- The tractor's lower hooks lift a mounted sprayer by this part, one on each side.
- Standard: category 2 of ISO 730. It takes a ball 45 mm wide with a 28.7 mm bore.
- Datum: the shoulder against which the ball stands.
- The sprayer's frame offers a 12 mm steel end plate with a 28 mm hole. Its outer face is 10 mm inboard of the datum, and behind it is the inside of a closed beam.
- A 6 mm R-clip, for pins of 26 to 32 mm, keeps the ball on. It goes on by hand.
- Load: 12.3 kN in the middle of the ball, doubled in jolts.
- Soil, spray and frequent coupling. 20 a year.

It is round with one collar, so it is turned from S355 bar, which welds well. The shank is 27.9 mm: it enters the 28 mm hole, and the ball slides on with 0.8 mm of play.

The collar, 44 x 10 mm, fills the space between plate and ball and gives the ball its shoulder. Behind it, a 30 mm stub passes through the plate and 18 mm into the beam, which sets the pin square for welding.

With the collar welded to the plate all round, the pin is weakest at the shoulder. In a jolt, 24,500 x 22.5 / 2,130 = 259 MPa, against about 335 for S355 bar of this thickness.

The clip's 6.5 mm hole is 55 mm from the shoulder, 10 mm beyond the ball, so there is room for the wire. The pin ends 14 mm further on, with a 2 mm bevel to find the ball. It is galvanised with the frame, and nothing is masked, for bare steel would rust in the spray. About 0.1 mm of zinc on each surface still leaves the ball 0.6 mm of play, and the clip a hole of 6.3 mm once it is cleared of drips. But it brings the shank to 28.1 mm, and category 2 allows 28.0 at most. As drawn, the pin misses that: from the shoulder to the tip it must be turned to 27.7 mm, which makes 27.9 with the zinc. A jolt then gives 24,500 x 22.5 / 2,087 = 264 MPa at the shoulder, still well under 335.

CAD program (build123d, mm):

```python
"""Hitch pin."""

from build123d import *

CUT = Mode.SUBTRACT
BALL_W = 45
HITCH_PIN = 28
HITCH_COLLAR = (44, 10)


def seat(at, way):
    """A place whose z points out of the work, as a screw's head does."""
    return Plane(at, z_dir=way).location


CLIP_AT = BALL_W + 10


def outline(points, plane=Plane.XY):
    """A sketch through (u, v) corners; a third number rounds that corner, or bevels it if negative."""
    face = Face(Wire.make_polygon([p[:2] for p in points]))
    for p in points:
        if len(p) > 2 and p[2]:
            corner = [min(face.vertices(), key=lambda v: (Vector(v) - Vector(*p[:2])).length)]
            face = face.fillet_2d(p[2], corner) if p[2] > 0 else face.chamfer_2d(-p[2], -p[2], corner)
    return plane * face


def revolved(points, mode=Mode.ADD):
    """A (radius, z) section, turned about z."""
    revolve(outline(points, Plane.XZ), Axis.Z, mode=mode)


def rod(d, a, b, mode=Mode.ADD):
    with Locations(seat(a, Vector(b) - Vector(a))):
        Cylinder(d / 2, (Vector(b) - Vector(a)).length, align=(Align.CENTER, Align.CENTER, Align.MIN), mode=mode)


r, collar, back = HITCH_PIN / 2 - 0.05, HITCH_COLLAR[0] / 2, HITCH_COLLAR[1]
with BuildPart() as pin:  # ISO 730 category 2
    revolved([(0, -40), (r - 1, -40), (r, -39), (r, -back), (collar, -back), (collar, -1), (collar - 1, 0), (r, 0), (r, CLIP_AT + 11), (r - 2, CLIP_AT + 14), (0, CLIP_AT + 14)])
    rod(6.5, (-20, 0, CLIP_AT), (20, 0, CLIP_AT), CUT)

result = pin.part
```
